A robot vacuum finds its dock by infrared beacons and charges on two contacts. This panel covers both. Datum: the dock's middle, heights from the floor, depths from the panel's front.

- Opening in the dock's 2 mm ABS wall: 156.3 × 72.3 mm, corner radius 8.15 mm, heights 50.85 to 123.15.
- Beacon board: front at depth 17, four 2.2 mm screws at ±46, heights 88 and 114.
- An opaque baffle, 42 × 10 mm, stands between panel and board at height 88 and may not shift.
- Contacts: clamped at ±59, height 74.3, depth 8, one 2.2 mm screw each. Their noses, 10 × 8 mm, come through at ±22 and push back with 1.1 N each.
- The lamp's plug, about 7 × 5 mm, must pass at −14, height 118.5. The dock's upper part hangs in front of the panel there and hides it above height 116.
- A rubber collar 27.2 mm across runs behind the wall at −34, height 36.5.
- Beacons must shine through; the inside should not show. 100,000 a year.

The whole panel can be the beacons' window if it passes infrared and looks black. Polycarbonate does both if it is coloured with an infrared-passing black dye, so there are no separate lenses. The usual carbon black would block the beacons, so the order must name the dyed grade.

The panel is 156 × 72 mm and 2 mm thick, flush with the wall. A flange behind it reaches 2.5 mm past the edge. It is welded to the wall's back, so no screw shows in front. The flange ends 0.05 mm short of the wall, and if it were flat, an ultrasonic weld would have nothing to melt. So a pointed ridge runs along the middle of its overlap, 0.4 mm high and 0.5 mm wide at the root. The ridge's section of 0.11 mm² melts and fills the 0.05 mm gap over a width of 2.2 mm, which stays within the overlap of 2.35 mm. Flange and ridge are notched where the tube's collar passes.

The board and contacts mount on the panel, so their places relative to its windows come from one mould. Four bosses reach depth 17 for the board and two reach depth 8 for the contacts. A frame 2 mm high surrounds the baffle with 0.15 mm of play and keeps it in line with the beacons.

The contact windows are 13 × 9.2 mm, which leaves the moving noses 0.6 mm or more on every side. A third window, 7.5 × 5.5 mm, passes the lamp's plug.

The model, in CadQuery:

```python
"""Dock face. Flat, in its own frame: x across, y up, z into the dock from the front."""

from math import radians, tan
import cadquery as cq

WALL = 2
STEEP = 0.6
PILOT = 1.75
BOSS = 5
STUD_Y = 22
STUD_Z = 74.3
PORT_Y = -34
PORT_Z = 38
FACE_W, FACE_Z = 156, (51, 123)
PIPE_D = 24
BEACON_Z, BEACON_OFF, BEACON_SCREWS = 101, 17, (13, 46)
BEAM_DROP = 13
BAFFLE = (42, 10)
LEAF_Y, LEAF_OFF, LAMP_WAY = 59, 8, (-14, 118.5)
TUBE_Z = PORT_Z - 1.5
LEAF_W = 8


def prism(plan, y, z0, z1, draft=0):
    """Extrusion from z0, where it has the sketch's size, to z1; the draft narrows it on the way."""
    return (
        cq.Workplane("XY", origin=(0, y, z0))
        .workplane(invert=z1 < z0)
        .placeSketch(plan)
        .extrude(abs(z1 - z0), taper=draft)
    )


def face_prism(grow, z0, z1, draft=0):
    height = FACE_Z[1] - FACE_Z[0]
    plan = cq.Sketch().rect(FACE_W + 2 * grow, height + 2 * grow).vertices().fillet(8 + grow)
    return prism(plan, sum(FACE_Z) / 2, z0, z1, draft)


def baffle_prism(grow, z0, z1):
    plan = cq.Sketch().rect(BAFFLE[0] + 2 * grow, BAFFLE[1] + 2 * grow).vertices().fillet(1.5 + grow)
    return prism(plan, BEACON_Z - BEAM_DROP, z0, z1)


def bosses(body, points, z0, z1, floor):
    """Screw bosses from z0 to their face at z1, with pilot holes down to 'floor'."""
    slope = tan(radians(STEEP))
    posts = (
        cq.Workplane("XY", origin=(0, 0, z0))
        .pushPoints(points)
        .circle(BOSS / 2 + (z1 - z0) * slope)
        .extrude(z1 - z0, taper=STEEP)
    )
    depth = z1 - floor
    pilot = cq.Solid.makeCone(PILOT / 2 - depth * slope, PILOT / 2, depth)
    pilots = (
        cq.Workplane("XY", origin=(0, 0, floor))
        .pushPoints(points)
        .eachpoint(lambda loc: pilot.moved(loc), True)
    )
    return body.union(posts).cut(pilots)


up, across = BEACON_SCREWS
beacon_holes = [(x, BEACON_Z + way * up) for x in (-across, across) for way in (-1, 1)]
leaves = [(side * LEAF_Y, STUD_Z) for side in (-1, 1)]

face = face_prism(0, 0, WALL)
flange = face_prism(2.5, WALL + 0.05, WALL + 1.5).cut(face_prism(-1.5, WALL + 0.05, WALL + 1.5))
seat = face_prism(0, WALL, WALL + 0.1).cut(face_prism(-1.5, WALL, WALL + 0.1))
face = face.union(flange).union(seat)

# pointed ridge for the ultrasonic weld, along the middle of the flange's overlap with the wall; drawn as moulded, before it melts
root, tip, middle = WALL + 0.05, WALL - 0.35, (0.15 + 2.5) / 2
ridge = face_prism(middle + 0.25, root, tip, 30).cut(face_prism(middle - 0.02, tip, root, 30))
face = face.union(ridge)

# notches flange and ridge, and passes below the panel's edge
face = face.cut(
    cq.Workplane("XY", origin=(PORT_Y, TUBE_Z, tip - 0.1))
    .circle((PIPE_D + 4.6) / 2)
    .extrude(WALL + 2 - (tip - 0.1))
)

face = bosses(face, beacon_holes, 1, BEACON_OFF, WALL)
face = bosses(face, leaves, 1, LEAF_OFF, WALL)
face = face.union(baffle_prism(1.4, WALL, WALL + 2).cut(baffle_prism(0.15, WALL, WALL + 2)))

stud_slots = (
    cq.Workplane("XY")
    .pushPoints([(side * STUD_Y, STUD_Z) for side in (-1, 1)])
    .rect(13, LEAF_W + 1.2)
    .extrude(WALL)
    .edges("|Z")
    .fillet(1)
)
# the lamp's plug passes its hole
lamp_hole = cq.Workplane("XY").center(*LAMP_WAY).rect(7.5, 5.5).extrude(WALL).edges("|Z").fillet(1)

result = face.cut(stud_slots).cut(lamp_hole)
```
